On a robot's wheel axle, two ball bearings have to stay a fixed distance apart. This part sits between their inner rings and turns with them.

- Axle seat: 20.01 mm diameter.
- Bearings: 6004, 12 mm wide, inner rings 27 mm outside, with lip seals just beyond.
- From the axle's collar to the circlip at the other end of the pair is 47 mm. The circlip has only 0.1 mm to spare in its groove.
- Endwise load: up to 600 N when the tyre scrubs sideways.
- The bearings are pressed on one after the other, with this part between them.
- Required: 40 a year, two to a robot.

Length is the dimension that matters: 47 - 2 × 12 = 23 mm. If it came out more than 0.1 mm long, the circlip would not enter its groove, so the sleeve is parted off and then faced to length in a second chucking.

The bore is 20.2 mm. It slides over the 20.01 seat by hand and needs no press of its own. Outside I stop at 26, half a millimetre inside the edge of the 27 mm inner rings, so it can't rub on the seals.

That leaves a ring of π / 4 × (26² - 20.2²) = 210 mm², and 600 N puts 3 MPa on it. Strength would allow a softer metal, but C45 keeps its end faces square when the second bearing is pressed home against it. It is blackened against rust.

CAD program (CadQuery, mm):

```python
"""Bearing spacer."""

import cadquery as cq

BEARING_BORE = 20
BEARING_W = 12
BEARING_AT = (3, 38)
COLLAR_D = 26


def make_sleeve(bore, outside, length):
    """Washers, spacers, inserts and bearing rings."""
    return cq.Workplane("XY").circle(outside / 2).circle(bore / 2).extrude(length)


SPACER = (BEARING_BORE + 0.2, COLLAR_D, BEARING_AT[1] - BEARING_AT[0] - BEARING_W)

result = make_sleeve(*SPACER)
```
